- Forms the second bearing point of a robot's wrist, opposite its gear, and lets two motor cables through the middle.
- Datum: floor of a Ø54 H7 recess in the wrist, 1.5 mm deep, with four M3 threads on Ø38. Heights are measured outwards from it.
- Ball bearing 50 × 65 × 7 mm, its inner side at 5.5 mm. Its outer ring floats in the forearm and must not be touched. The inner ring is Ø56.5 outside.
- A standard snap ring for a 50 mm shaft, 1.5 mm thick, keeps the bearing on.
- A plastic cable liner, Ø43.6, sits inside. Its Ø22 neck, with a tie 1.2 mm thick round it, passes through towards the wrist. Two M3 screws on Ø32 hold it.
- Radial load up to 500 N, swinging ±122.5°.
- The cables turn off sideways from 17 mm. 300 a year.

The bearing wants a hard, true seat, and the cables want the largest hole inside it. Steel allows a thin ring, so I turn it from C45 and grind the seat. Spigot, seat and grooves are turned in one chucking. For grinding, the ring is clocked true on its spigot, so that the finished seat keeps the same axis.

The Ø53.96 spigot centres in the wrist and carries on to 5.5 mm as the bearing's shoulder. It stays inside the inner ring's Ø56.5, clear of the outer ring. The seat is Ø50.01, a light press fit, with a relief at its root for the grinding wheel.

A Ø48.8 groove takes the snap ring, and 1.85 mm of metal stands beyond it. The ring ends at 16 mm, short of where the cables turn off.

Inside, the bore is Ø44, which leaves 2.4 mm of wall under the groove. A 3 mm floor holds the four fixing screws and two M3 threads for the liner. Its Ø25 hole passes the neck with its tie on, Ø24.4.

The model, in CadQuery:

```python
"""J5 journal."""

import cadquery as cq

FIT = 0.04  # comes off a spigot that centres in an H7 bore
SEAT = 0.01
CLEAR = {3: 3.4}

# A hollow journal with its ball bearing, opposite a reducer. The snap ring has no lugs, which would rub on the thin outer ring.
JOURNAL5_D = 50
JOURNAL5_WIDTH = 7
JOURNAL5_GROOVE = 48.8
JOURNAL5_CLIP = 1.5
JOURNAL5_BORE = 44

BEARING5_Y = 34.5
RING_Y = 29
RING_T = 3
RING_D = 54
RING_PCD = 38
EASE = 0.4  # outside corners broken

NECK5_D = 22

RING_SHOULDER, RING_SEAT = BEARING5_Y - RING_Y, (JOURNAL5_D + SEAT) / 2
RING_CLIP = RING_SHOULDER + JOURNAL5_WIDTH
RING_END, RING_BORE = RING_CLIP + JOURNAL5_CLIP + 2, NECK5_D + 3  # the liner's neck passes with its tie on

spigot_r = (RING_D - FIT) / 2
bore_r = RING_BORE / 2
inner_r = JOURNAL5_BORE / 2
groove_r = JOURNAL5_GROOVE / 2
groove_end = RING_CLIP + JOURNAL5_CLIP + 0.15
relief_r = RING_SEAT - 0.3
relief_end = RING_SHOULDER + 1.6

# A turned piece's section, anticlockwise in (radius, z)
profile = [
    (bore_r + EASE, 0),
    (spigot_r - EASE, 0),
    (spigot_r, EASE),
    (spigot_r, RING_SHOULDER - EASE),
    (spigot_r - EASE, RING_SHOULDER),
    # relief at the shoulder
    (relief_r, RING_SHOULDER),
    (relief_r, relief_end),
    (RING_SEAT, relief_end),
    # snap ring groove
    (RING_SEAT, RING_CLIP),
    (groove_r, RING_CLIP),
    (groove_r, groove_end),
    (RING_SEAT, groove_end),
    (RING_SEAT, RING_END - EASE),
    (RING_SEAT - EASE, RING_END),
    (inner_r + EASE, RING_END),
    (inner_r, RING_END - EASE),
    (inner_r, RING_T),
    (bore_r + EASE, RING_T),
    (bore_r, RING_T - EASE),
    (bore_r, EASE),
]

piece = cq.Workplane("XZ").polyline(profile).close().revolve(360, (0, 0, 0), (0, 1, 0))

# Screws; none lies on the middle line
screws = (
    cq.Workplane("XY")
    .polarArray(RING_PCD / 2, 45, 360, 4)
    .circle(CLEAR[3] / 2)
    .extrude(RING_T)
)

# Liner screws, M3
liner_screws = (
    cq.Workplane("XY")
    .polarArray((NECK5_D + 10) / 2, 90, 360, 2)
    .circle(3 / 2)
    .extrude(RING_T)
)

result = piece.cut(screws).cut(liner_screws)
```
